Stub axle for the front idler wheel of a rubber track. It overhangs from a tensioning slider inside a square beam.

- Datum: slider's middle; z outward along the axle.
- Slider: 33.7 square, with a cross bore of 25. An M10 set screw meets the axle at z = 0, square to it, and must hold it endways.
- Beam: inner wall's inside face at z = -17; outer wall from 17 to 20, with a slot 27 wide for the axle.
- Wheel: two 6204 bearings (bore 20) with a spacer between their inner rings; ring faces at z = 58 and 144. An M10 × 25 bolt with a 2.5 washer clamps them from outside.
- Load: 4,500 N from the track springs at z = 101, 6,000 N at full pull in reverse.
- Mud, water, shocks.
- 400 a year.

Bending at the slider's face decides this part. 6,000 N × 84 mm = 505 Nm, and on 25 mm diameter that is 330 MPa. S355 would be at its limit, so I turn the axle from quenched and tempered 42CrMo4, with a yield strength of 750 MPa. At the shoulder, 6,000 × 43 mm on 20 mm diameter gives about the same stress, so both diameters are equally used before notches are counted. In a sharp inner corner at the shoulder the stress would peak at about three times that, 1,000 MPa, which is over the yield strength. So this corner has a radius of 0.8 mm: it clears the bearing's own corner of 1 mm, and brings the peak down to about 660 MPa. The groove's corners, which also lie in the bending, have the same radius. The bore has taken up about a quarter of the bending there, and the rest gives about 320 MPa on 23 mm diameter; 0.8 mm keeps the peak to about 660 MPa, where 0.4 mm would let it reach the yield strength. The radii leave 8.8 mm of flat floor for the set screw's 7 mm tip.

The large diameter is 24.96 mm, to slide into the bore of 25. A groove 10.4 mm wide and 23 mm in diameter takes the set screw's tip and holds the axle endways. The tail reaches z = -16, 1 mm short of the beam's wall, and leaves a land of 10.8 mm behind the groove to take the tilting load.

The bearing seat runs from the shoulder at 58 to 143.5, half a millimetre short of the outer ring face, so that the bolt clamps the bearings and not the axle. For that the inner rings must slide on the seat, and a plain 20.00 mm would leave them no play, as a 6204's bore is 19.990 to 20.000 mm. So the seat is finished to 20 g6, 19.980 to 19.993 mm, zinc plating included: nearly all rings slide on, and the tightest pair, with 0.003 mm of grip, yields to the bolt. Its M10 thread is 26 mm deep.

The model, in build123d:

```python
"""Idler axle."""

import math
from build123d import *

DOWN = (0, 0, -1)


def facing(point, direction, x_dir=None):
    """A place whose z axis has that direction."""
    return Location(Plane(point, x_dir=x_dir or ((0, 1, 0) if abs(direction[1]) < 0.5 else (1, 0, 0)), z_dir=direction))


TRACK_Y = 479
BEAM_Y = 378
AXLE_TAIL = 16
AXLE_GROOVE_D = 23
AXLE_GROOVE_W = 10.4
SEAT_D = 19.987  # the middle of 20 g6, so that the bearings' inner rings slide
CORNER_R = 0.8  # clears the bearing's corner of 1, and eases the bending's peaks at shoulder and groove


def outline(points, radius=0):
    """A polygon with rounded corners; a third number in a point is that corner's own radius."""
    corners = [(Vector(p[0], p[1]), p[2] if len(p) > 2 else radius) for p in points]
    if sum(a[0].cross(b[0]).Z for a, b in zip(corners, corners[1:] + corners[:1])) < 0:
        corners.reverse()
    turns = []
    for (before, _), (here, r), (after, _) in zip(corners[-1:] + corners, corners, corners[1:] + corners[:1]):
        back, on = (before - here).normalized(), (after - here).normalized()
        half = math.radians(back.get_angle(on)) / 2
        reach = r / math.tan(half)
        turns.append((here + back * reach, here + (back + on).normalized() * (r / math.sin(half) - r) if r else None, here + on * reach))
    edges = []
    for (start, middle, end), following in zip(turns, turns[1:] + turns[:1]):
        if middle is not None:
            edges.append(Edge.make_three_point_arc(start, middle, end))
        if (following[0] - end).length > 1e-5:
            edges.append(Edge.make_line(end, following[0]))
    return Face(Wire(edges))


def spin_round(profile, mode=Mode.ADD):
    """Revolves a profile of (radius, z) about z."""
    revolve(Plane.XZ * outline(profile), Axis.Z, mode=mode)


def turned(steps, bores=(), start=0, chamfer=0.5):
    """Revolves steps and bores, each (diameter, z at its end), with a lead-in at both ends, outside and inside."""
    def contour(rows, way):
        ends = [start, *(z for _, z in rows)]
        points = [p for (d, z), z0 in zip(rows, ends) for p in ((d / 2, z0), (d / 2, z))]
        (r0, z0), (r1, z1) = points[0], points[-1]
        return [(r0 - way * chamfer, z0), (r0, z0 + chamfer), *points[1:-1], (r1, z1 - chamfer), (r1 - way * chamfer, z1)]
    spin_round(contour(steps, 1) + (contour(bores, -1)[::-1] if bores else [(0, steps[-1][1]), (0, start)]))


PITCH = {3: 0.5, 4: 0.7, 5: 0.8, 6: 1, 8: 1.25, 10: 1.5, 12: 1.75, 16: 2, 20: 2.5}


def tap_drill(d):
    return round(d - PITCH[d] + 0.01, 1)


def blind_thread(d, depth, at, direction):
    """A tapped hole that enters at a point, with the tap drill's run-on and point below it."""
    core, floor = tap_drill(d) / 2, depth + 3 * PITCH[d]
    profile = [(0, 0), (d / 2, 0), (d / 2, depth), (core, depth), (core, floor), (0, floor + core * math.tan(math.radians(31)))]
    revolve(facing(at, direction) * (Plane.XZ * outline(profile)), Axis(at, direction), mode=Mode.SUBTRACT)


IDLER_HUB = 43

shoulder, end = TRACK_Y - IDLER_HUB - BEAM_Y, TRACK_Y + IDLER_HUB - BEAM_Y - 0.5
with BuildPart() as axle:  # z = 0 in the slider's middle; it ends short, so that the bolt clamps the bearings
    turned([(24.96, -AXLE_GROOVE_W / 2), (AXLE_GROOVE_D, AXLE_GROOVE_W / 2), (24.96, shoulder), (SEAT_D, end)], start=-AXLE_TAIL, chamfer=0.5)
    # the inner corners: two in the groove, one at the shoulder
    fillet(axle.edges().filter_by(GeomType.CIRCLE).filter_by(lambda e: e.radius < AXLE_GROOVE_D / 2 + 0.1 and e.center().Z < shoulder + 0.1), CORNER_R)
    blind_thread(10, 26, (0, 0, end), DOWN)

result = axle.part
```
